In a ball screw stage, this upright holds the motor and forms the inner end of travel. Datum: the screw's axis in the motor's face; y runs toward the carriage.

- Motor: 22 mm pilot, 1.5 high; four M2.5 x 10 cap screws on 23 square, from the carriage side, 3 mm into the motor
- Base: 21 below the axis; two M3 from below at x ±10, y 6.5, entering 4.2; 2 mm dowels at x ±12, y 2, standing up 3
- Screw: 6 mm
- Rail end: y 10
- Rubber stop ring, 12 x 8 x 4 mm, its front at y 8.8
- Nut flange, 23 mm across, meets the ring; its screw heads then reach y 6.3, and the ring needs 0.8 mm of give
- Sensor: two M2.5 in the -x side, 6.5 and 14.5 below the axis, y 3.3, entering 4.5
- Flag hook, 6.6 to 8.6 below the axis on the -x side, may reach y 8
- Load: 175 N along the axis, either way
- 1,000 a year

Motor height over the base matters most, so the foot and the pilot recess are milled in the same set-up from 6061-T6 bar. The piece is then anodised black.

It is 9.5 mm thick and stops 0.5 mm before the rail. A 24 mm pocket, 4 mm deep, takes the nut's flange. Its floor is at y 5.5, so the screw heads at y 6.3 have the 0.8 mm that the ring needs. The ring sits 0.7 mm deeper in a 12.4 mm seat. Between that seat and the 1.6 mm pilot recess, 3.2 mm of web remains.

The motor screws' corners are cut back 2.5 mm. That leaves 7 mm under the heads, and a 10 mm screw enters the motor by 3 mm. A side slot, also 2.5 mm deep, clears the hook.

One dowel fits a reamed hole and the other a slot, which takes up any error in their spacing. With 175 N toward the carriage, the worse way, each M3 foot screw pulls 175 x 21 / 2.8 / 2 = 660 N.

CAD program (FreeCAD, mm):

```python
"""Motor mount. Origin on the screw's axis, in the face toward the carriage; y runs up, and z toward the motor.

Constants that end in _Y are the brief's y; those in _Z are heights over the base's underside."""

import math
import FreeCAD as App
import Part
from FreeCAD import Vector

M2, M2_5, M3 = 2, 2.5, 3
PITCH = {M2: 0.4, M2_5: 0.45, M3: 0.5}
CLEARANCE = {M2: 2.2, M2_5: 2.7, M3: 3.2}  # ISO 273, fine series
TAP_RUNOUT = 1.6  # pitches of drilled hole under a blind thread
EDGE = 0.2
MOUTH = 0.15
LEAD_IN = 0.3
PILOT_PLAY = 0.03
WIDTH = 28
BASE_T = 5
AXIS_Z = 26  # motor mount and end plate are each bored to this height within 0.02
ROW_GAP = 20  # between the two rows of holes in base, block and table
ROW_XS = (-ROW_GAP / 2, ROW_GAP / 2)
MOUNT_FOOT_Y = 6.5
MOUNT_FOOT_THREAD = 5
DOWEL_D = 2
DOWEL_GAP = 24
MOUNT_DOWEL_Y = 2
DOWEL_SOCKET = 3.5
DOWEL_SLOT_L, DOWEL_SLOT_W = 2.4, DOWEL_D + PILOT_PLAY  # H9 wide; takes up the scatter of the dowels' distance
REAM_STOCK, REAM_RUNOUT = 0.2, 0.6  # on the diameter, and under the reamer's tip
DOWEL_XS = (-DOWEL_GAP / 2, DOWEL_GAP / 2)
MOTOR_HOLE_GAP = 23
PILOT_D, PILOT_H = 22, 1.5
CORNER_R = 2
MOUNT_T = 9.5
PILOT_DEPTH = PILOT_H + 0.1
HEAD_ROOM_R, HEAD_ROOM_DEPTH = 2.5, 2.5
FLANGE_ROOM_D, FLANGE_ROOM_DEPTH = 24, 4  # takes the nut's flange and screw heads at the inner stop
HOOK_WAY_W, HOOK_WAY_Z = 4.5, 18  # takes the flag's hook
SCREW_WAY_D = 8  # through carriage, buffers and motor mount
BUFFER_T = 4
BUFFER_SEAT_D = 12.4
BUFFER_GIVE = 0.8  # before metal meets metal; a crash at full speed takes 0.5
CARRIAGE_BUFFER_DEPTH = BUFFER_T - BUFFER_GIVE
NUT_SCREW_HEAD = M2_5  # an ISO 4762 head is as high as its thread is thick
MOUNT_BUFFER_DEPTH = FLANGE_ROOM_DEPTH + CARRIAGE_BUFFER_DEPTH - NUT_SCREW_HEAD
SENSOR_HOLE_GAP = 8
SENSOR_Y, SENSOR_Z = 3.3, 15.5
SENSOR_THREAD = 5.2
SENSOR_HOLE_ZS = [SENSOR_Z + s * SENSOR_HOLE_GAP / 2 for s in (-1, 1)]
MOTOR_HOLES = [(sx * MOTOR_HOLE_GAP / 2, sy * MOTOR_HOLE_GAP / 2) for sx, sy in ((1, 1), (-1, 1), (-1, -1), (1, -1))]
X, Y, Z = Vector(1, 0, 0), Vector(0, 1, 0), Vector(0, 0, 1)


def drilled_depth(d, thread):
    return thread + TAP_RUNOUT * PITCH[d]


def chamfered_hole(d, depth, start, into, lead_in=LEAD_IN):
    hole = Part.makeCylinder(d / 2, depth, start, into)
    return hole.fuse(Part.makeCone(d / 2 + lead_in, d / 2, lead_in, start, into))


def tapped_hole(d, thread, start, into):
    """A blind thread with a chamfered mouth, and the tap drill's hole under it."""
    drilled = Part.makeCylinder((d - PITCH[d]) / 2, drilled_depth(d, thread), start, into)
    return chamfered_hole(d, thread, start, into, MOUTH).fuse(drilled)


def dowel_hole(depth, start, into):
    """Reamed, with the drill's hole under it."""
    drilled = Part.makeCylinder((DOWEL_D - REAM_STOCK) / 2, depth + REAM_RUNOUT, start, into)
    return chamfered_hole(DOWEL_D, depth, start, into).fuse(drilled)


def slot_wire(length, width, z=0):
    r = width / 2
    c = length / 2 - r
    return Part.Wire([
        Part.LineSegment(Vector(-c, -r, z), Vector(c, -r, z)).toShape(),
        Part.Arc(Vector(c, -r, z), Vector(c + r, 0, z), Vector(c, r, z)).toShape(),
        Part.LineSegment(Vector(c, r, z), Vector(-c, r, z)).toShape(),
        Part.Arc(Vector(-c, r, z), Vector(-c - r, 0, z), Vector(-c, -r, z)).toShape(),
    ])


def dowel_slot():
    """Milled out of a drilled hole, along the row of dowels, with a chamfered mouth."""
    slot = Part.Face(slot_wire(DOWEL_SLOT_L, DOWEL_SLOT_W)).extrude(Vector(0, 0, -DOWEL_SOCKET))
    mouth = Part.makeLoft([
        slot_wire(DOWEL_SLOT_L + 2 * LEAD_IN, DOWEL_SLOT_W + 2 * LEAD_IN),
        slot_wire(DOWEL_SLOT_L, DOWEL_SLOT_W, -LEAD_IN),
    ], True, True)
    drilled = Part.makeCylinder((DOWEL_D - REAM_STOCK) / 2, DOWEL_SOCKET + REAM_RUNOUT, Vector(0, 0, 0), -Z)
    return slot.fuse(mouth).fuse(drilled)


def dowel_sockets(y, z):
    """In a plate's foot: the hole places it, and the slot squares it."""
    slot = dowel_slot()
    slot.Placement = App.Placement(Vector(DOWEL_XS[1], y, z), App.Rotation(X, 90))
    return [dowel_hole(DOWEL_SOCKET, Vector(DOWEL_XS[0], y, z), Y), slot]


def rims(plate):
    """The outer edges of the lowest and the highest face."""
    return [e for e in plate.Edges if e.BoundBox.ZLength < 0.01]


def upright_edges(box):
    return [e for e in box.Edges if e.BoundBox.ZLength > 0.01]


def mount_blank():
    box = Part.makeBox(WIDTH, WIDTH / 2 + AXIS_Z - BASE_T, MOUNT_T, Vector(-WIDTH / 2, BASE_T - AXIS_Z, 0))
    return box.makeFillet(CORNER_R, [e for e in upright_edges(box) if e.CenterOfMass.y > 0])


def mount_head_rooms():
    """Room for the motor screws' heads: the upper two open to side and top, the lower two to the side."""
    rooms = []
    for x, y in MOTOR_HOLES:
        rise = HEAD_ROOM_R if y > 0 else 0
        corner = Vector(x + math.copysign(HEAD_ROOM_R, x) - 2 * HEAD_ROOM_R, y - HEAD_ROOM_R, 0)
        room = Part.makeBox(4 * HEAD_ROOM_R, 2 * (HEAD_ROOM_R + rise), HEAD_ROOM_DEPTH, corner)
        rooms.append(room.makeFillet(HEAD_ROOM_R - LEAD_IN, upright_edges(room)))
    return rooms


foot = BASE_T - AXIS_Z
mount = mount_blank()
mount = mount.makeChamfer(EDGE, rims(mount))

cuts = mount_head_rooms()
cuts.append(chamfered_hole(FLANGE_ROOM_D, FLANGE_ROOM_DEPTH, Vector(0, 0, 0), Z))
cuts.append(chamfered_hole(BUFFER_SEAT_D, MOUNT_BUFFER_DEPTH - FLANGE_ROOM_DEPTH, Vector(0, 0, FLANGE_ROOM_DEPTH), Z))
cuts.append(Part.makeBox(WIDTH, HOOK_WAY_W, HEAD_ROOM_DEPTH, Vector(-WIDTH, HOOK_WAY_Z - AXIS_Z - HOOK_WAY_W / 2, 0)))

# NEMA 11 face: pilot 22, four holes on 23 square
cuts.append(chamfered_hole(PILOT_D, PILOT_DEPTH, Vector(0, 0, MOUNT_T), -Z))
cuts.append(Part.makeCylinder(SCREW_WAY_D / 2, MOUNT_T))
for x, y in MOTOR_HOLES:
    cuts.append(Part.makeCylinder(CLEARANCE[M2_5] / 2, MOUNT_T, Vector(x, y, 0)))

for x in ROW_XS:
    cuts.append(tapped_hole(M3, MOUNT_FOOT_THREAD, Vector(x, foot, MOUNT_T - MOUNT_FOOT_Y), Y))
cuts += dowel_sockets(foot, MOUNT_T - MOUNT_DOWEL_Y)
for z in SENSOR_HOLE_ZS:
    cuts.append(tapped_hole(M2_5, SENSOR_THREAD, Vector(-WIDTH / 2, z - AXIS_Z, MOUNT_T - SENSOR_Y), X))

for tool in cuts:
    mount = mount.cut(tool)

result = mount.removeSplitter()
Part.show(result)
```
